Floor of a tester's lifting head; everything in the head is fixed to it.

- Datum: centre line (x) and front edge of the frame (y).
- Eight spindle housings with 26 mm spigots: x ±70 and ±210, y 100 and 240. They must stand true to each other.
- Four 20 mm lift rods end under it at (±231, 375) and (±182, 520). Their positions can be 0.7 mm out against the vessels; this is taken up here.
- Lifting jack at (0, 390), with M5 threads on 42 × 34 mm; its shaft nut, 21 mm across and 7.6 mm high, stands inside the plate, and the screw's end passes through.
- Three 25 mm guide tubes: x 0 and ±147, y 170.
- Eight 20 mm post bushes, each 25 mm left and 41 mm ahead of a front spindle; reversed at the rear.
- Side ribs at x ±249.5.
- Screwed on from below: six M5 deck pillars at (±32, 125), (±32, 215) and (±20, 350); power supply, M3 at (-182, 372) and (-104, 372).
- Screwed on from above, all M4: belt guards at x ±30, ±110 and ±170, y 82 and 258; lift motor bracket at (±49, 375) and (±49, 405); screen bracket at (±18, 56); stiffener at x 0 and ±220, y 459; inlet bracket at (-231.5, 480) and (-231.5, 530); earth leads at x -205, -187 and -169, y 485, and at (238, 300).
- Switches: one M8x1 at (-115, 170); a 4 mm one 13.5 mm right of each front post bush, reversed at the rear. Cable ways of 14 mm at (-165, 310) and (0, 432).
- Housing skins, 512 mm wide outside, y 21 to 555, screw to its edges.
- Load: 320 N, centred 110 mm ahead of the jack.
- 500 a year.

What matters most is that eight spindles, four rods and the guides keep their places to each other. I mill all their bores and recesses from the underside of one 6061 plate in a single set-up; the threads follow in a jig. The housings stand on the upper face, so that is milled first, flat within 0.1 mm: across a housing's 45 mm shoulder this lets a paddle 360 mm below stray by 0.8 mm at most.

The bores for housings and guide tubes have a 0.5 mm chamfer at the upper edge too, because both go in from above. On a sharp edge, a turned corner of 0.4 mm radius under a shoulder would ride, and hold the shoulder off the plate: by 0.26 mm at a housing, with 0.05 mm of play in its bore, and by 0.21 mm at a guide tube, with 0.1 mm. A back-chamfering cutter reaches these edges through the bores, in the same set-up.

The plate is 10 mm thick. The skins screw into its edges, and an M4 thread at mid-thickness keeps 3 mm of metal above and below. Stiffness over the overhang comes mainly from the side ribs. The outline, 509 mm wide, follows the inside of the skins, with a bowed front.

Each rod enters a 21.5 mm recess 2 mm deep, under a 9.5 mm hole for its M8 screw. Both allow 0.75 mm each way, so the head can be centred over the vessels and then clamped. Housing screws sit in 4.5 mm counterbores, which keep their heads inside the underside.

The model, in CadQuery:

```python
"""Head plate."""

import math
import cadquery as cq

UP = (0, 0, 1)
DOWN = (0, 0, -1)
FRONT = (0, -1, 0)
EDGE = 0.5  # chamfer on bores
PITCH, FRONT_ROW = 140, 100
REAR_ROW, MID_ROW = FRONT_ROW + PITCH, FRONT_ROW + PITCH / 2
COLUMNS = [PITCH * (k - 1.5) for k in range(4)]
CENTRES = [(x, y) for y in (FRONT_ROW, REAR_ROW) for x in COLUMNS]
LEGS = [(s * x, y) for x, y in ((231, 375), (182, 520)) for s in (-1, 1)]
ROD_D = 20
ROD_RECESS = 2
ROD_FLOAT = 0.75
HEAD_T = 10
SHELL_W = 512
CORNER_Y = 35
SEAM_Y = 82
BACK_Y = 552
FASCIA_WALL = 3
FASCIA_DRAFT = 3
SCOOP_Y = 27
HOOD_T = 1.5
HOOD_SCREWS_Y, FASCIA_SCREWS_Y, BACK_SCREWS_X = (120, 320, 520), (47, 73), (-225, -75, 75, 225)
INLET_AT = (505, 90)
RIB_T = 8
RIB_Y = 240
RIB_PITCH = 68
RIB_X, RIB_HOLE_YS = SHELL_W / 2 - HOOD_T - 1 - RIB_T / 2, [RIB_PITCH * k for k in range(-2, 3)]
JACK = (0, 390)
JACK_BOLTS = (42, 34)
LIFT_BRACKET_HOLES = (98, 30)
HOUSING_SPIGOT = 26
HOUSING_PCD = 37
IDLERS = [(s * 32, MID_ROW + t * 45) for t in (-1, 1) for s in (-1, 1)]
PILLARS = IDLERS + [(s * 20, 350) for s in (-1, 1)]
GUARD_Y = 71
GUARD_FEET = (-PITCH, 0, PITCH)
GUARD_HOLES = [(x + s * 30, 11) for x in GUARD_FEET for s in (-1, 1)]
GUIDES = [(s * 147, MID_ROW) for s in (-1, 1)]
GUIDE_D = 25
GUIDE_SCREWS = 33
HOME_SENSOR = (-115, MID_ROW)
HANGER = (-25, -41)
HANGER_BUSH_SCREWS = 25.5
HANGER_BUSH_D = 20
REED = (4, 14)
REED_X = 13.5
SUPPLY_AT = (-143, 372)
SUPPLY_HOLES = 78
SUPPLY_SCREW_SEAT = 3
EARTHS = [*((-205 + 18 * k, 485) for k in range(3)), (238, 300)]
INLET_X = -249.5
INLET_BRACKET_SCREWS = [(INLET_X + 18, INLET_AT[0] + s * 25) for s in (-1, 1)]
STIFFENER_Y = 445
STIFFENER_SCREWS_X = (-220, 0, 220)
PROBE_WAY, SENSOR_WAY, WAY_D = (-165, 310), (0, 432), 14
SENSOR_D = 8
COARSE = {3: 0.5, 4: 0.7, 5: 0.8, 6: 1, 8: 1.25, 10: 1.5}
CLEARANCE = {3: 3.4, 4: 4.5, 5: 5.5, 6: 6.6, 8: 9}
COUNTERBORE = {3: 6, 4: 8, 5: 10, 6: 11}


class Holes:
    """Like holes: kind is drill, bore, tap or counterbore; d is the screw's size for the last two."""

    def __init__(self, kind, d, at, depth, way=DOWN, blind=False, seat=0, fine=0):
        self.kind, self.d, self.at, self.depth = kind, d, at, depth
        self.way, self.blind, self.seat, self.fine = way, blind, seat, fine

    @property
    def pitch(self):
        return self.fine or COARSE[self.d]

    @property
    def core(self):
        return round((self.d - self.pitch) * 20) / 20

    @property
    def core_depth(self):
        return self.depth + 3 * self.pitch


def at_z(points, z):
    return [(x, y, z) for x, y in points]


def circle_of(count, pcd, centres=((0, 0),), start=90):
    turns = [math.radians(start + 360 * k / count) for k in range(count)]
    return [(x + pcd / 2 * math.cos(a), y + pcd / 2 * math.sin(a)) for x, y in centres for a in turns]


def corners_of(width, depth, centre=(0, 0)):
    return [(centre[0] + s * width / 2, centre[1] + t * depth / 2) for t in (-1, 1) for s in (-1, 1)]


def pairs_of(span, centres=((0, 0),)):
    return [(x + s * span / 2, y) for x, y in centres for s in (-1, 1)]


def at_stations(x, y):
    """The same spot at every station; the rear row is turned half round."""
    return [(cx - x, cy - y) if cy == REAR_ROW else (cx + x, cy + y) for cx, cy in CENTRES]


def facing(point, way):
    """A place whose z points along way."""
    return cq.Location(cq.Plane(origin=point, normal=way))


def drill(body, *groups):
    for h in groups:
        if h.kind == "tap" and h.blind:
            wall = [(h.d, 0), (h.d, -h.depth), (h.core, -h.depth), (h.core, -h.core_depth), (0, -h.core_depth - 0.3 * h.core)]
        elif h.kind == "counterbore":
            wall = [(COUNTERBORE[h.d], 0), (COUNTERBORE[h.d], -h.seat), (CLEARANCE[h.d], -h.seat), (CLEARANCE[h.d], -h.depth), (0, -h.depth)]
        elif h.seat:
            wall = [(h.d + 2 * h.seat, 0), (h.d, -h.seat), (h.d, -h.depth), (0, -h.depth)]
        else:
            wall = [(h.d, 0), (h.d, -h.depth), (0, -h.depth)]
        half_section = [(0, 0), *((d / 2, z) for d, z in wall)]
        cutter = cq.Workplane("XZ").polyline(half_section).close().revolve(360, (0, 0, 0), (0, 1, 0)).val()
        back = tuple(-c for c in h.way)
        body = body.cut(cq.Compound.makeCompound([cutter.moved(facing(point, back)) for point in h.at]))
    return body


def both_sides(half):
    """A closed outline from its right half, listed front to rear."""
    return [*half, *((-x, y) for x, y in half[::-1])]


_LEAN = math.tan(math.radians(FASCIA_DRAFT))


def fascia_side(y, inset=0):
    return SHELL_W / 2 - inset - (SEAM_Y - y) * _LEAN


HOUSING_SCREWS, SCREW_SEAT = [p for spot in circle_of(3, HOUSING_PCD) for p in at_stations(*spot)], 4.5
TUBES = [*GUIDES, (0, MID_ROW)]
SCREEN_FOOT_SCREWS = pairs_of(36, [(0, 56)])
STIFFENER_SCREWS = [(x, STIFFENER_Y + 14) for x in STIFFENER_SCREWS_X]
BUSH_SCREWS = [p for s in (-1, 1) for p in at_stations(HANGER[0], HANGER[1] + s * HANGER_BUSH_SCREWS / 2)]
REEDS = at_stations(HANGER[0] + REED_X, HANGER[1])
RIB_SCREWS = [(s * RIB_X, RIB_Y + y) for s in (-1, 1) for y in RIB_HOLE_YS]
GUARD_SCREWS = [(s * x, MID_ROW + s * (GUARD_Y - MID_ROW + y)) for s in (1, -1) for x, y in GUARD_HOLES]
HEAD_HOLES = [
    Holes("counterbore", 3, at_z(pairs_of(SUPPLY_HOLES, [SUPPLY_AT]), 0), HEAD_T, UP, seat=SUPPLY_SCREW_SEAT),
    Holes("counterbore", 4, at_z(HOUSING_SCREWS, 0), HEAD_T, UP, seat=SCREW_SEAT),
    Holes("counterbore", 5, at_z(PILLARS, 0), HEAD_T, UP, seat=SCREW_SEAT),
    Holes("drill", CLEARANCE[5], at_z(corners_of(*JACK_BOLTS, JACK), 0), HEAD_T, UP),
    Holes("drill", 8 + 2 * ROD_FLOAT, at_z(LEGS, 0), HEAD_T, UP),
    Holes("drill", WAY_D, at_z([PROBE_WAY, SENSOR_WAY], 0), HEAD_T, UP, seat=1),
    Holes("tap", 3, at_z(pairs_of(GUIDE_SCREWS, TUBES) + BUSH_SCREWS, 0), HEAD_T, UP),
    Holes("drill", REED[0] + 0.1, at_z(REEDS, 0), HEAD_T, UP),
    Holes("tap", 4, at_z(corners_of(*LIFT_BRACKET_HOLES, JACK) + SCREEN_FOOT_SCREWS + STIFFENER_SCREWS + INLET_BRACKET_SCREWS + EARTHS, 0), HEAD_T, UP),
    Holes("tap", 4, at_z(RIB_SCREWS + GUARD_SCREWS, 0), HEAD_T, UP),
    Holes("tap", SENSOR_D, at_z([HOME_SENSOR], 0), HEAD_T, UP, fine=1),
    Holes("bore", HANGER_BUSH_D, at_z(at_stations(*HANGER), 0), HEAD_T, UP, seat=0.3),
    Holes("bore", ROD_D + 2 * ROD_FLOAT, at_z(LEGS, 0), ROD_RECESS, UP, blind=True, seat=EDGE),  # the head floats on its rods until it is centred over the vessels
    Holes("bore", GUIDE_D, at_z(TUBES, 0), HEAD_T, UP, seat=EDGE),
    Holes("bore", HOUSING_SPIGOT, at_z([*CENTRES, JACK], 0), HEAD_T, UP, seat=EDGE),
    *(Holes("bore", d, at_z(at, HEAD_T), HEAD_T, seat=EDGE) for d, at in ((GUIDE_D, TUBES), (HOUSING_SPIGOT, CENTRES))),  # upper edges, clear of the corners under the shoulders
]
_INWARD = [(-s * math.cos(math.atan(_LEAN)), math.sin(math.atan(_LEAN)), 0) for s in (-1, 1)]
FASCIA_TAPS = [Holes("tap", 3, [(s * fascia_side(y, FASCIA_WALL), y, HEAD_T / 2) for y in FASCIA_SCREWS_Y], 6, way, blind=True) for s, way in zip((-1, 1), _INWARD)]
HOOD_TAPS = [Holes("tap", 3, [(s * (SHELL_W / 2 - HOOD_T), y, HEAD_T / 2) for y in HOOD_SCREWS_Y], 8, (-s, 0, 0), blind=True) for s in (-1, 1)]
BACK_TAPS = Holes("tap", 4, [(x, BACK_Y, HEAD_T / 2) for x in BACK_SCREWS_X], 9, FRONT, blind=True)


def head_blank():
    nose, step = CORNER_Y + FASCIA_WALL + 1, SEAM_Y + 1
    side = [(fascia_side(nose, FASCIA_WALL), nose), (fascia_side(step, FASCIA_WALL), step), (SHELL_W / 2 - HOOD_T, step + 10), (SHELL_W / 2 - HOOD_T, BACK_Y)]
    return (
        cq.Workplane("XY")
        .polyline(both_sides(side))
        .threePointArc((0, SCOOP_Y + 1.5), side[0])
        .close()
        .extrude(HEAD_T)
        .edges("|Z")
        .edges("<Y")
        .fillet(3)
    )


plate = drill(head_blank(), *HEAD_HOLES, *FASCIA_TAPS, *HOOD_TAPS, BACK_TAPS)

result = plate
```
